This part closes the underside of a small optical module and screens it against radio noise. Datum, in mm: x back from the cage's stop, y from the middle, z up from the underside.

The housing's seam is at z 1.5, half width 9.175. Its opening runs from x 6.2 to 55.3, half width 7.0, then 7.6 behind x 22.5. It offers M1.4 threads at x 3, y ±7.3, and rear hooks outside y ±8.1 with lands at z 0.8, x 56.0-56.45. A loose retainer under the optics' barrels lies flush with the seam from x 3.05 to 6.2, half width 5.85, and only this part holds it in. A conductive bead, 0.7 x 0.75, follows the opening's front and sides.

Inside, the board's underside is at z 2.25, half width 6.5, with tracks out to y ±5.5. A laser package, bottom z 2.2, needs a 1.5 pad squeezed by about a fifth. Two LC ports, 4.69 wide at y ±3.125, lack their floor at z 1.86 from x 0 to 3.

Outside it carries a 36 x 15.5 x 0.1 label, and it must ride over the cage's lip. 50,000 a year.

Zinc, die cast in two plates and nickel plated, gives a thin conductive lid with its details cast in. Nothing is undercut.

Lips 0.75 mm thick at the root rise 3 mm above the seam along both sides. They stiffen the plate and overlap the joint, and they drop to z 2.25 at the ends to pass under the optics and the card, and to z 2.05 under the card's tracks. The floor at z 1.05 leaves 1.15 for the laser's pad, a squeeze of 23%.

The bead's groove is 1.0 wide and 0.6 deep: the bead is squeezed by up to a fifth and has room to bulge. Two raised pads complete the port floors, chamfered in front to lead the plugs in.

Toes at the rear corners lie over the hooks' lands with 0.07 of room for plating, so two sunk screws in front are enough. A 30 degree ramp at the rear edge lifts a low module over the cage's lip. The label lies in a recess 0.2 deep.

The part in FreeCAD (millimetres):

```python
"""Cover."""

import math
import FreeCAD as App
import Part
from FreeCAD import Vector

FIT = 0.1
GAP = 0.15
CLEAR = 0.2
WIDTH = 18.35
SIDE = WIDTH / 2
SEAM_Z = 1.5
EDGE_R = 0.5
FLOOR_Z = 1.05
INNER_R = 0.5
ROOM_X, ROOM_Y, WIDE_X, WIDE_Y = 6.2, 7, (21.3, 22.5), 7.6  # the optics room, and where it widens for the board
REAR_WALL_X, REAR_BAY_Y = (55.3, 56.3), 8.1
LC_PITCH = 6.25
LC_PORT = 4.69
AXIS_Z = 4.2
CATCH_X = -5.8
PORT_END_X = CATCH_X + 8.8
PORTS = [LC_PITCH / 2, -LC_PITCH / 2]  # transmit, receive
COVER_X = 57.6
HOOK_X = 55
HOOK_Z = 0.8
TOE_Z = HOOK_Z + 0.07
HEEL_X, HEEL_ANGLE = 56.6, 30  # the ramp that lifts a low module over the cage's lip
SCREW_X = 3
SCREW_Y = 7.3
SCREW_D = 1.4
HEAD_D = 2.5
HEAD_Z = 0.7
SCREWS = [(SCREW_X, SCREW_Y), (SCREW_X, -SCREW_Y)]
LABEL_X = 31.7
LABEL_SIZE = (36, 15.5)
LABEL_R = 1
RECESS_MARGIN, RECESS_DEPTH = 0.5, 0.2
LIP_T, LIP_Z, LIP_X, LIP_R, LIP_DRAFT = 0.75, 4.5, (7.8, 53.8), 0.35, 1  # tall lips stiffen the cover and overlap the seam
TRACK_Y, TRACK_GAP = 5.5, 0.2  # the rear walls stand clear of the board's tracks
SEAL_W = 0.7
SEAL_END_X = 53.5
GROOVE_Z = 0.9
BOARD_Z = 2.25


def both(y):
    return -y, y


def block(x, y, z):
    return Part.makeBox(x[1] - x[0], y[1] - y[0], z[1] - z[0], Vector(x[0], y[0], z[0]))


def rounded(points, radius, z, lean=0):
    """A counterclockwise polygon with round corners, its sides then moved in by lean."""
    points = [Vector(x, y, z) for x, y in points]
    arcs = []
    for before, corner, after in zip(points[-1:] + points[:-1], points, points[1:] + points[:1]):
        u = (before - corner).normalize()
        v = (after - corner).normalize()
        middle = (u + v).normalize()
        half_angle = u.getAngle(v) / 2
        reach = radius / math.tan(half_angle)
        centre = corner + middle * (radius / math.sin(half_angle))
        convex = v.cross(u).z > 0
        scale = 1 - lean / radius if convex else 1 + lean / radius
        ends = (corner + u * reach, centre - middle * radius, corner + v * reach)
        arcs.append([centre + (p - centre) * scale for p in ends])
    edges = []
    for arc, following in zip(arcs, arcs[1:] + arcs[:1]):
        edges.append(Part.Arc(*arc).toShape())
        edges.append(Part.LineSegment(arc[2], following[0]).toShape())
    return Part.Wire(edges)


def room_outline(inset, z, lean=0):
    half = [(ROOM_X + inset, ROOM_Y - inset), (WIDE_X[0] + inset / 4, ROOM_Y - inset), (WIDE_X[1] + inset / 4, WIDE_Y - inset),
            (REAR_WALL_X[0] - inset, WIDE_Y - inset)]
    points = [(x, -y) for x, y in half] + half[::-1]
    return rounded(points, max(2 * INNER_R - inset, INNER_R), z, lean)


def seam_band(margin=0):
    """A U round the front and both sides of the room, on the housing's and the retainer's lands."""
    depth = Vector(0, 0, SEAM_Z - GROOVE_Z)
    outer = Part.Face(room_outline(-SEAL_W - margin, GROOVE_Z)).extrude(depth)
    inner = Part.Face(room_outline(margin, GROOVE_Z)).extrude(depth)
    return outer.cut(inner).common(block((0, SEAL_END_X + margin), both(SIDE), (GROOVE_Z, SEAM_Z)))


cover = block((GAP, COVER_X), both(SIDE), (0, SEAM_Z))
cover = cover.makeFillet(EDGE_R, [e for e in cover.Edges if e.BoundBox.ZMax < 0.01 and e.BoundBox.XLength > 1])

# the heel's ramp, and room to tilt about the hooks
for points in (
    [(HEEL_X, 0), (COVER_X, 0), (COVER_X, (COVER_X - HEEL_X) * math.tan(math.radians(HEEL_ANGLE)))],
    [(REAR_WALL_X[1], SEAM_Z), (COVER_X, SEAM_Z - CLEAR), (COVER_X, SEAM_Z)],
):
    outline = Part.makePolygon([Vector(x, -SIDE, z) for x, z in points + points[:1]])
    cover = cover.cut(Part.Face(outline).extrude(Vector(0, WIDTH, 0)))

# Lip: tall along both sides, low under the barrels and the card
slope = math.tan(math.radians(LIP_DRAFT))
lip = Part.makeLoft(
    [room_outline(GAP, SEAM_Z), room_outline(GAP, LIP_Z, (LIP_Z - SEAM_Z) * slope)], True, True
)
tray = Part.makeLoft(
    [room_outline(GAP + LIP_T, FLOOR_Z), room_outline(GAP + LIP_T, FLOOR_Z + LIP_Z, -LIP_Z * slope)], True, True
)
tray = tray.makeFillet(LIP_R, [e for e in tray.Edges if e.BoundBox.ZMax < FLOOR_Z + 0.01])
cover = cover.fuse(lip).cut(tray)
for x in ((0, LIP_X[0]), (LIP_X[1], COVER_X)):
    cover = cover.cut(block(x, both(SIDE), (BOARD_Z, LIP_Z)))
cover = cover.cut(block((LIP_X[1], COVER_X), both(TRACK_Y), (BOARD_Z - TRACK_GAP, BOARD_Z)))

# they complete the LC bays where the barrels drop in
for y in PORTS:
    top = AXIS_Z - LC_PORT / 2
    floor = block((GAP, PORT_END_X - FIT), (y - LC_PORT / 2 + GAP, y + LC_PORT / 2 - GAP), (SEAM_Z, top))
    front = [e for e in floor.Edges if e.BoundBox.XMax < GAP + 0.01 and e.BoundBox.ZMin > top - 0.01]
    cover = cover.fuse(floor.makeChamfer(CLEAR, front))

cover = cover.cut(seam_band(GAP))  # the gasket's groove

# Toes under the housing's hooks
for y in ((REAR_BAY_Y - GAP, SIDE), (-SIDE, GAP - REAR_BAY_Y)):
    cover = cover.cut(block((HOOK_X - GAP, COVER_X), y, (0, TOE_Z)))
    cover = cover.cut(block((REAR_WALL_X[1], COVER_X), y, (0, SEAM_Z)))

length, width = (s + 2 * RECESS_MARGIN for s in LABEL_SIZE)
corners = [
    (LABEL_X - length / 2, -width / 2),
    (LABEL_X + length / 2, -width / 2),
    (LABEL_X + length / 2, width / 2),
    (LABEL_X - length / 2, width / 2),
]
label = Part.makeLoft(
    [
        rounded(corners, LABEL_R + RECESS_MARGIN, 0),
        rounded(corners, LABEL_R + RECESS_MARGIN, RECESS_DEPTH, RECESS_DEPTH * math.tan(math.radians(30))),
    ],
    True,
    True,
)
cover = cover.cut(label)

for x, y in SCREWS:
    cover = cover.cut(Part.makeCylinder(SCREW_D / 2 + GAP, SEAM_Z, Vector(x, y, 0)))
    cover = cover.cut(Part.makeCylinder(HEAD_D / 2 + FIT, HEAD_Z, Vector(x, y, 0)))

result = cover.removeSplitter()
Part.show(result)
```
